The engine of a survey drone sits on a removable firewall. When that is off, the fuel tank must slide out behind. This part stays in the fuselage and is what the firewall is screwed to.

Positions are from the aircraft's middle and the shells' parting plane (up positive):
- shells, inside: ±118 mm at the parting, −148.8 and +87 mm
- firewall: six M4 screws at (±86, −135), (±107.5, 30) and (±80, 71), driven from outside only
- tank: 196 mm wide, from −128 to +55, 25 mm corners; its vent valve, on top from −67 to −31 mm across and up to +65, is pulled out first, from above; hoses above it, within ±30 mm at this end and up to +65, come out with the firewall
- floor: 152 mm wide, 3 thick, top at −128, ends here
- landing leg's plate: 6 mm thick at −139.5, tenons 28 mm wide at ±40, entering 5.8 mm

Loads: 3 kg of engine 100 mm behind at 4.1 g, so 121 N and 12 N m; from one foot landing alone, 166 N and 56 N m through the tenons. Exposed to petrol. 100 a year.

The ring has to be nearly all opening, yet hold six screws and a landing leg. I laser-cut it from 6 mm plywood and paint it. That thickness just houses the 5.8 mm tenons, whose worst push is 56/0.08 + 83 = 783 N, or 4.8 MPa on the wood.

The opening is 198 × 186 mm, which leaves the tank 1 mm at each side. A wider opening would eat the wood round the middle screws, where only 5.8 mm remain between hole and tank opening, and 5.5 mm between hole and shell. A 70 mm window above lets the hoses come out too.

The screws can only be reached from outside, so their nuts must stay put. The six holes are 5.5 mm, for the barrels of pronged tee nuts pressed in from the front; a screw's pull seats them deeper. The engine's 12 N m over a screw height of 206 mm is only about 60 N, so M4 is ample.

The part in build123d (millimetres):

```python
"""Firewall ring, laid flat: in the result y points up from the parting plane, and z aft from the front face.

In the constants and curves y points forward from the wing's leading edge, and z up."""

import math
from bisect import bisect
from collections import namedtuple
from build123d import *

WING_Z = 470  # chord plane above the ground
POD_Z = 380  # the fuselage's widest line and parting
SEAM = 0.075  # half the bond line between two half shells
BOND = 0.08  # bond line round ribs, frames and blocks
JOINT_GAP = 0.5  # between parts that come apart in the field
DRAFT_ANGLE = 3
DRAFT = math.tan(math.radians(DRAFT_ANGLE))
EDGE = 0.75  # half the trailing edge's thickness, where the skins are bonded together
WING_UPPER, WING_LOWER = (0.1, 0.32, 0.72), (0.04, 0.15, 0.28)  # height, crest, start of the straight flank, in chords
ROOT_CHORD = 400
JOINT_X = 670
Panel = namedtuple("Panel", "x0 lead0 chord0 x1 lead1 chord1 upper lower")
CENTRE = Panel(JOINT_GAP / 2 - JOINT_X, 0, ROOT_CHORD, JOINT_X - JOINT_GAP / 2, 0, ROOT_CHORD, WING_UPPER, WING_LOWER)
POD_NOTCH = (115, -64)
WEB = 6
POD_WALL = 1.3
NOSE_Y, FIREWALL_Y = 892, -422
NOSE_PLAN, NOSE_SIDE = 330, 400
POD_PLAN = [(FIREWALL_Y, 119), (-200, 126), (0, 126), (200, 130), (NOSE_Y, 130)]  # y, half width
HULL_DEPTH = 150
HULL_ROWS = [(FIREWALL_Y, HULL_DEPTH, 7), (160, HULL_DEPTH, 7), (560, HULL_DEPTH, 4), (NOSE_Y, HULL_DEPTH, 2.2)]  # y, depth, fullness
SADDLE_ROWS = [(FIREWALL_Y, 12, 1), (-200, 12, 7), (0, 12, 9)]  # y, fullness, tuck
TUCK_H = 70
DECK_END = POD_NOTCH[1] + 1
GEAR_BAY = 61
RING_Y = FIREWALL_Y + WEB  # the bonded ring that the firewall is screwed to; the tank slides out through it
FIREWALL_SCREWS = [(s * x, z) for x, z in ((86, -135), (107.5, 30), (80, 71)) for s in (-1, 1)]
HARNESS_WINDOW = (66, 16)
OPENING = (202, 186)
FLOOR_Z, FLOOR_HALF, SHELF = -128, 76, 3
TANK = (196, 356, 183)
TANK_R = 25
GEAR_PLATE = (132, GEAR_BAY, 6)
GEAR_TENON = (40, 28)
GEAR_PLATE_Z = POD_WALL + 0.25
TEE_BARRELS = {4: 5.5, 5: 6.5}
SIDES = (-1, 1)


def blend(rows, x):
    """The row at x, on smooth curves through the given rows that never overshoot them."""
    x = min(max(x, rows[0][0]), rows[-1][0])
    k = min(bisect([r[0] for r in rows], x), len(rows) - 1) - 1
    step = rows[k + 1][0] - rows[k][0]
    t = (x - rows[k][0]) / step

    def slope(j, i):
        near = [(rows[m + 1][i] - rows[m][i]) / (rows[m + 1][0] - rows[m][0]) for m in (max(j - 1, 0), min(j, len(rows) - 2))]
        return 2 * near[0] * near[1] / sum(near) if near[0] * near[1] > 0 else 0

    return [(1 + 2 * t) * (1 - t) ** 2 * rows[k][i] + t * (1 - t) ** 2 * step * slope(k, i) + t * t * (3 - 2 * t) * rows[k + 1][i] + t * t * (t - 1) * step * slope(k + 1, i)
            for i in range(1, len(rows[0]))]


def curve(points):
    return Edge.make_spline([Vector(p) for p in points], parameters=list(range(len(points))))


def closed(*runs):
    """A wire of curves through runs of points, with straight lines from each run to the next."""
    edges = []
    for run, following in zip(runs, runs[1:] + runs[:1]):
        edges += [curve(run)] if len(run) > 1 else []
        if math.dist(run[-1], following[0]) > 1e-6:
            edges.append(Edge.make_line(run[-1], following[0]))
    return Wire(edges)


def station(panel, x):
    t = (x - panel.x0) / (panel.x1 - panel.x0)
    return panel.lead0 + (panel.lead1 - panel.lead0) * t, panel.chord0 + (panel.chord1 - panel.chord0) * t


def ordinate(u, chord, side):
    """Height and slope of one side at u chords: a round nose, a parabola over the crest, a straight flank."""
    top, crest, straight = side[0] * chord, side[1], side[2]
    if u < crest:
        t = u / crest
        return (top + EDGE) * (1.5 * t ** 0.5 - 0.5 * t ** 1.5), (top + EDGE) * 0.75 * (1 - t) / max(t, 1e-18) ** 0.5 / crest / chord
    k = top / ((straight - crest) * (2 - straight - crest))
    if u < straight:
        return EDGE + top - k * (u - crest) ** 2, -2 * k * (u - crest) / chord
    return EDGE + 2 * k * (straight - crest) * (1 - u), -2 * k * (straight - crest) / chord


def height(panel, x, y, up, inset=0.0):
    lead, chord = station(panel, x)
    z, slope = ordinate((lead - y) / chord, chord, panel.upper if up > 0 else panel.lower)
    return up * (z - inset * math.hypot(1, slope) + SEAM)


Half = namedtuple("Half", "sizes up wall back front nose points step")


def oval(t, power=2.0):
    return (1 - (1 - min(max(t, 0), 1)) ** power) ** (1 / power)


def pod_half(y):
    return blend(POD_PLAN, y)[0] * oval((NOSE_Y - y) / NOSE_PLAN)


def under_wing(y):
    """Height above the ground of what lies close under the centre wing."""
    return WING_Z - 1 + height(CENTRE, 0, min(y, DECK_END), -1)


def hull_sizes(y):
    depth, full = blend(HULL_ROWS, y)
    return pod_half(y), depth * oval((NOSE_Y - y) / NOSE_SIDE), full, 0


def saddle_sizes(y):
    return pod_half(y), under_wing(y) - POD_Z, *blend(SADDLE_ROWS, y)


HULL = Half(hull_sizes, -1, POD_WALL, FIREWALL_Y, NOSE_Y, True, 24, 10)
SADDLE = Half(saddle_sizes, 1, POD_WALL, FIREWALL_Y, DECK_END - 0.3, False, 40, 6)


def inside(shell, y, inset):
    """The sizes of the section that lies inset under the outside, in the corners too."""
    half, high, full, tuck = shell.sizes(y)
    if not inset:
        return half, high, full, tuck
    near = [(shell.sizes(y + inset * math.sin(a)), inset * math.cos(a)) for a in (math.pi * k / 24 for k in range(-12, 13))]
    w, h = (min(s[i] - r for s, r in near) for i in (0, 1))
    span = lambda a, b: 2 / math.hypot(1 / (a - tuck), 1 / b)
    corner = (2 ** (-1 / full) * span(half, high) - min(half - w, high - h)) / span(w, h)
    fuller = min(max(-1 / math.log2(min(max(corner, 0.5), 0.99)), 2), 1.3 * full) - full
    return w, h, full + fuller * (min((shell.front - y) / 20, 1) ** 2 if shell.nose else 1), tuck


def arch(shell, y, inset=0.0, length=0.0):
    """Points of the half section at y, from the right rim over to the left; with a length, the section that fits all the way along it."""
    half, high, full, tuck = (pick(pair) for pick, pair in zip((min, min, min, max), zip(*(inside(shell, v, inset) for v in {y, y + length}))))
    points = []
    for a in (math.pi * k / shell.points for k in range(shell.points + 1)):
        r = (abs(math.cos(a)) ** full + abs(math.sin(a)) ** full) ** (-1 / full)
        z = high * r * math.sin(a)
        t = min(z / TUCK_H, 1)
        points.append(((half - tuck * t * t * (3 - 2 * t) - DRAFT * z) * r * math.cos(a), y, shell.up * (z + SEAM)))
    return points


def ring(top, bottom, y, inset, length=0.0):
    """The whole section of two half shells at y, laid flat as (x, z). With one of them None, it ends at the parting."""
    halves = [[(x, z) for x, _, z in arch(s, y, inset, length)][::s.up] for s in (top, bottom) if s]
    if len(halves) == 2:
        half = min(halves[0][0][0], halves[1][-1][0])
        halves[0][0] = halves[1][-1] = (half, 0)
        halves[0][-1] = halves[1][0] = (-half, 0)
    return Face(closed(*halves))


def lining(top, bottom, y0, y1):
    """The largest flat outline that fits inside the shells from y0 to y1."""
    return ring(top, bottom, y0, (top or bottom).wall + BOND, y1 - y0)


def plate(sketch, thickness):
    with BuildPart() as part:
        extrude(sketch, amount=thickness, dir=(0, 0, 1))
    return part.part


def frame_opening(width, corner):
    """For the floor and the tank."""
    with BuildSketch() as opening:
        with Locations((0, FLOOR_Z - 1)):
            RectangleRounded(width, OPENING[1], corner, align=(Align.CENTER, Align.MIN))
        with Locations((0, FLOOR_Z - SHELF / 2 + 0.5)):
            Rectangle(2 * FLOOR_HALF + 0.3, SHELF + 1.1)
    return opening.sketch


def tank_opening(width):
    with BuildSketch() as opening:
        add(frame_opening(width, TANK_R))
        with Locations((0, FLOOR_Z + TANK[2])):
            RectangleRounded(HARNESS_WINDOW[0] + 4, 36, 6)  # for cables and hoses
    return opening.sketch


def gear_mortises():
    with BuildSketch() as mortises:
        with Locations(*[(s * GEAR_TENON[0], GEAR_PLATE_Z + 1.5 * GEAR_PLATE[2] + 0.05 - HULL_DEPTH - SEAM) for s in SIDES]):
            Rectangle(GEAR_TENON[1] + 0.1, GEAR_PLATE[2] + 0.4)  # as narrow as the laser cuts this plywood; thickened epoxy fills it
    return mortises.sketch


with BuildSketch() as frame:
    add(lining(SADDLE, HULL, RING_Y, RING_Y + WEB))
    add([tank_opening(TANK[0] + 2), gear_mortises()], mode=Mode.SUBTRACT)
    with Locations(*FIREWALL_SCREWS):
        Circle(TEE_BARRELS[4] / 2, mode=Mode.SUBTRACT)

result = plate(frame.sketch, WEB)
```
